To change a robot's wiping cloth by hand, the user pulls off the ring that this brief asks for, with the cloth on it. Heights count from the glass: the cloth, 2.5 mm thick and 135 mm across inside when slack, lies at the bottom, with a 2 mm foam ring of 86 to 130 mm on it; above the foam comes the ring, which surrounds a driven disc of 48 mm radius. That disc has six lugs, 8 mm wide, out to 51 mm radius from 11.9 to 14.4 mm high, and midway between them six barbs that stand out 0.75 mm at 13.3 mm. The drive gives up to 2 N m, the robot's underside passes at 17 mm, all of it gets wet, and 100,000 rings are needed yearly.

Torque and grip are kept apart. The lugs stand in notches with 0.2 mm on each side and carry 2 / 0.0495 / 6 = 7 N each, so the snaps only hold the ring up.

Six spring fingers, 8 mm wide, are slit free from the inner wall. Their bead overlaps the barbs by 0.5 mm. With about 8.2 mm from root to bead and a root 1.2 mm thick, the strain is 1.5 x 1.2 x 0.5 / 8.2² = 1.3%, which ABS stands again and again.

The outside measures 137.4 mm, a little more than the slack cloth, and so stretches it smooth; a 2.5 mm radius spares the fabric. The floor is only 1.3 mm thick, stiffened by 24 ribs about 6 mm high, on which the cloth's hem can lie. Their low ends tie inner and outer wall, and miss the fingers. The whole ring is one ABS moulding, parted at its outer rim.

The model, in build123d:

```python
"""Cloth ring."""

import math
from build123d import *

RIB = 1.2
RIB_DRAFT = 0.6
BASE_Z = 17
PLAY = 0.2
CLOTH_H = 14.5
CLOTH_T = 2.5
DISC_R = 48
LUGS = 6
LUG_W = 8
LUG_Z = 11.9
SNAP_Z = 13.95
FINGER_W = 8
RING_SEAL_T = 2
RING_Z, RING_BORE_R, RIM_Z, RING_TOP = CLOTH_T + RING_SEAL_T, DISC_R + 0.25, 9, 15.6
RING_R, RING_EDGE_R, RING_FLOOR, RING_RIBS = 68.7, 2.5, 1.3, 24  # a little larger than the cloth's inside, which it stretches


def lean(height, angle=RIB_DRAFT):
    """How far a drafted face moves over a height."""
    return abs(height) * math.tan(math.radians(angle))


def drafted(sketch, root, tip, angle=RIB_DRAFT):
    """The sketch at the root's level, narrowing toward the tip."""
    face = Pos(0, 0, root) * sketch.face()
    return Solid.extrude_taper(face if face.normal_at().Z * (tip - root) > 0 else -face, (0, 0, tip - root), angle)


def rib(x0, x1, y0, y1, root, tip, angle=RIB_DRAFT):
    """A rib or a blade of steel, with these sizes at its tip."""
    more = 2 * lean(tip - root, angle)
    return drafted(Pos((x0 + x1) / 2, (y0 + y1) / 2) * Face.make_rect(x1 - x0 + more, y1 - y0 + more), root, tip, angle)


def ring_bore():
    """The ring's inside, from its underside up to the bead that the barbs catch."""
    return [(RING_BORE_R + 0.85, RING_Z), (RING_BORE_R + 0.7, SNAP_Z - 0.7), (RING_BORE_R, SNAP_Z)]


# Carries the cloth; its inner wall has six spring fingers, and notches for the disc's lugs between them
bore, floor = RING_BORE_R, RING_Z + RING_FLOOR
with BuildPart() as ring:
    with BuildSketch(Plane.XZ) as section:
        Polygon((RING_R - 0.1, RING_Z), (RING_R, RIM_Z), (RING_R - 1.3, RIM_Z), (RING_R - 1.5, floor), (bore + 2.05, floor),
                (bore + 1.85, RING_TOP), (bore + 0.9, RING_TOP), (bore + 0.02, SNAP_Z + 0.25), *ring_bore()[::-1], align=None)
        fillet(section.vertices().sort_by_distance((RING_R, RING_Z, 0))[0], RING_EDGE_R)
    revolve(axis=Axis.Z)
    with PolarLocations(0, RING_RIBS, 180 / RING_RIBS):
        add(rib(bore + 4, RING_R - 3.6, -0.5, 0.5, floor - 0.3, CLOTH_H - CLOTH_T))
        add(rib(bore + 1.4, RING_R - 1.1, -0.4, 0.4, floor - 0.3, RIM_Z - 1))
    with PolarLocations(0, LUGS):
        add(rib(DISC_R - 2, DISC_R + 4, -LUG_W / 2 - PLAY, LUG_W / 2 + PLAY, BASE_Z, LUG_Z, 2), mode=Mode.SUBTRACT)
    with PolarLocations(DISC_R, LUGS, 180 / LUGS), GridLocations(1, FINGER_W + RIB, 1, 2):
        add(rib(-2, 3, -RIB / 2, RIB / 2, BASE_Z, floor), mode=Mode.SUBTRACT)

result = ring.part
```
